Adapter between a robot wrist and a gripper of 2.2 kg; 400 a year. Datum: the wrist's axis, z up, on the face toward the gripper.

- Wrist: ISO 9409-1-31.5-4-M5, 40 mm flange, M5×10 screws, 5 mm pin above the axis.
- Gripper: two rails, each from x 25.5 to 47.5 on its side, z −77.5 to 62.5. M6 threads at x ±42, z ±55. 6 mm dowels at x ±37.5, z 44 and −40, standing 11.5 mm out.
- The adapter goes on the wrist first. One person then hangs the gripper on it and fits the M6 screws from the robot's side. Nothing may stand out toward the robot beyond the adapter.
- Two M5 rail screws at x ±32.5, z 56.2 must be reachable with a 4 mm key afterwards.
- The robot's tubes and cable need a tie point.
- Overshoot pushes with 500 N, centred 6 mm below the axis.

Screw heads must stay below the robot's side, yet the wrist needs depth for its recess. So the plate is stepped: a 12 mm pad, 86 mm long, between ears of 5 mm. M6 heads on the ears end 1 mm below the pad's face. It is milled from 6061-T6, 95 × 120 mm.

A recess of 40 mm, 2.5 mm deep, centres the flange, and a pressed pin sets its angle. The M5 heads sink 5.5 mm into the gripper side, which leaves 6 mm of screw for the wrist's threads.

Dowel holes of 6.05 mm let the gripper slide on and hang. The pad is notched round them, since the dowels pass right through.

The overshoot puts about 277 N on the lower ears, 12 mm from the pad. Counting only the 44 mm of width over the rails, that is 277 × 12 / (44 × 5² / 6) = 18 MPa.

Two 5 mm holes admit the key, and two more take a cable tie. Pockets of 19 × 66 mm save about 45 g.

The part in CadQuery (millimetres):

```python
"""Robot plate. Its face on the rails is y = 0."""

from math import sqrt
import cadquery as cq

BODY_PITCH = 50
REAR_SLOT_X = 7.5
LEAD = 0.3

M5_CLEAR = 5.5
M6_CLEAR = 6.6
BRACKET_W, EDGE_C = 95, 0.5
DOWEL_D, DOWEL_X, DOWEL_ZS = 6, 37.5, (-40, 44)  # unequal, so that the gripper goes on one way up only
DOWEL_PRESS, DOWEL_PLAY, DOWEL_NOTCH = 0.02, 0.05, 9.5
EAR_SCREW_X, EAR_SCREW_Z = 42, 55  # heads flush with the edge
RAIL_SCREW_X = BODY_PITCH / 2 + REAR_SLOT_X
RAIL_SCREW_ZS = (56.2, -70)
KEY_HOLE = 5  # lets a key through the plate to the upper rail screws
TIE_HOLE, TIE_X, TIE_Z = 5, 18, 52  # a cable tie through these holds the robot's tubes and cable to the plate
PLATE_L, PLATE_T, PLATE_R, EAR_T, PAD_L = 120, 12, 3, 5, 86
LIGHTEN_X, LIGHTEN_W, LIGHTEN_L, LIGHTEN_R = 34, 19, 66, 6
WRIST_PCD = 31.5
WRIST_D = 40
WRIST_RECESS = 2.5
WRIST_PIN_D = 5
WRIST_CBORE_D, WRIST_CBORE_L, WRIST_BORE = 9.5, 5.5, 12


def led_in_hole(places, d, depth=None, lead=LEAD, angle=90):
    """A hole with a chamfered mouth, at the current locations."""
    return places.cskHole(d, d + 2 * lead, angle, depth)


EAR_SCREWS = [(i * EAR_SCREW_X, k * EAR_SCREW_Z) for i in (-1, 1) for k in (-1, 1)]
DOWELS = [(i * DOWEL_X, z) for i in (-1, 1) for z in DOWEL_ZS]
TIE_HOLES = [(i * TIE_X, TIE_Z) for i in (-1, 1)]
KEY_HOLES = [(i * RAIL_SCREW_X, RAIL_SCREW_ZS[0]) for i in (-1, 1)]
WRIST_SCREWS = [(i * WRIST_PCD / sqrt(8), k * WRIST_PCD / sqrt(8)) for i in (-1, 1) for k in (-1, 1)]

plate = (
    cq.Workplane("XZ")
    .rect(BRACKET_W, PLATE_L)
    .extrude(-EAR_T)
    .edges("|Y")
    .fillet(PLATE_R)
    .faces("<Y")
    .edges()
    .chamfer(EDGE_C)
)

pad_plane = cq.Plane(origin=(0, EAR_T, 0), xDir=(1, 0, 0), normal=(0, -1, 0))
pockets = (
    cq.Workplane(pad_plane)
    .pushPoints([(-LIGHTEN_X, 0), (LIGHTEN_X, 0)])
    .rect(LIGHTEN_W, LIGHTEN_L)
    .extrude(EAR_T - PLATE_T)
    .edges("|Y")
    .fillet(LIGHTEN_R)
)
notches = cq.Workplane(pad_plane).pushPoints(DOWELS).circle(DOWEL_NOTCH / 2).extrude(EAR_T - PLATE_T)
pad = cq.Workplane(pad_plane).rect(BRACKET_W, PAD_L).extrude(EAR_T - PLATE_T).cut(pockets).cut(notches)
plate = plate.union(pad)

# wrist side
plate = (
    plate.copyWorkplane(cq.Workplane("ZX", origin=(0, PLATE_T, 0)))
    .pushPoints([(0, 0)])
    .hole(WRIST_D, WRIST_RECESS)
    .faces(">Y")
    .edges(cq.selectors.RadiusNthSelector(-1))
    .chamfer(LEAD)
)
plate = (
    plate.copyWorkplane(cq.Workplane("ZX", origin=(0, PLATE_T - WRIST_RECESS, 0)))
    .pushPoints([(0, 0)])
    .hole(WRIST_BORE)
)
plate = led_in_hole(plate.pushPoints([(WRIST_PCD / 2, 0)]), WRIST_PIN_D - DOWEL_PRESS)

# rail side
plate = (
    plate.copyWorkplane(cq.Workplane("XZ"))
    .pushPoints(WRIST_SCREWS)
    .cboreHole(M5_CLEAR, WRIST_CBORE_D, WRIST_CBORE_L)
    .pushPoints(EAR_SCREWS)
    .hole(M6_CLEAR)
    .pushPoints(KEY_HOLES)
    .hole(KEY_HOLE)
)
plate = led_in_hole(plate.pushPoints(DOWELS), DOWEL_D + DOWEL_PLAY, EAR_T)
plate = led_in_hole(plate.pushPoints(TIE_HOLES), TIE_HOLE)

result = plate
```
